In the back panel of a wafer dryer, 12 mm polypropylene, an opening of 160 × 140 mm gives access to the motor's brushes; this cover closes it from outside, carries a fan that blows brush dust out, and must come off with the fan for service. The fan is 80 mm square with a 76 mm bore and M4 holes 71.5 mm apart, and sits inside, on the opening's centre; an exhaust pipe leaves the panel with its upper edge 88.8 mm below that centre. No finger may reach the blades, and the cover must be earthed by a lead with an M4 ring; yearly need, 200.

A cover that must be earthed has to conduct, so it is a flat sheet of 304, 2 mm thick. Everything on it is an outline or a hole, so laser cutting makes it in one step and nothing needs bending.

At 192 × 172 mm it overlaps the opening by 16 mm all round, and its lower edge stays about 3 mm above the exhaust pipe. The four screw holes lie in the middle of that overlap, 8 mm outside the opening.

Nine slots, 5 mm high, let the air out and keep fingers from the blades. Bars of 3 mm stand between them. Their lengths run from 78 mm in the middle to 44 mm at top and bottom, to follow the round bore of the fan: together 586 × 5 = 2,900 mm² is open.

A 4 mm hole takes a pressed-in earth stud, 60 mm to the side of the centre and 40 mm below it, clear of the fan's frame.

The model, in CadQuery:

```python
"""Vent cover."""

from math import sqrt
import cadquery as cq

SIDES = (-1, 1)


def corners(w, h, x=0, y=0):
    return [(x + i * w / 2, y + j * h / 2) for j in SIDES for i in SIDES]


CLEAR = {3: 3.4, 4: 4.5, 5: 5.5, 6: 6.6, 8: 9}
VENT_W = 160
VENT_H = 140
VENT_T, VENT_SCREWS, VENT_EARTH = 2, corners(VENT_W + 16, VENT_H + 16), (-60, -40)
FAN_SCREWS = corners(71.5, 71.5)

cover = (
    cq.Workplane("XY")
    .rect(VENT_W + 32, VENT_H + 32)
    .extrude(-VENT_T)
    .edges("|Z")
    .fillet(8)
)

for y in range(-32, 33, 8):
    slot = (
        cq.Workplane("XY", origin=(0, y, 0))
        .slot2D(2 * round(sqrt(39 ** 2 - y ** 2)), 5)
        .extrude(-VENT_T)
    )
    cover = cover.cut(slot)

result = (
    cover.faces(">Z")
    .workplane(origin=(0, 0, 0))
    .pushPoints(VENT_SCREWS + FAN_SCREWS)
    .hole(CLEAR[4])
    .faces(">Z")
    .workplane(origin=(0, 0, 0))
    .pushPoints([VENT_EARTH])
    .hole(4)
)
```
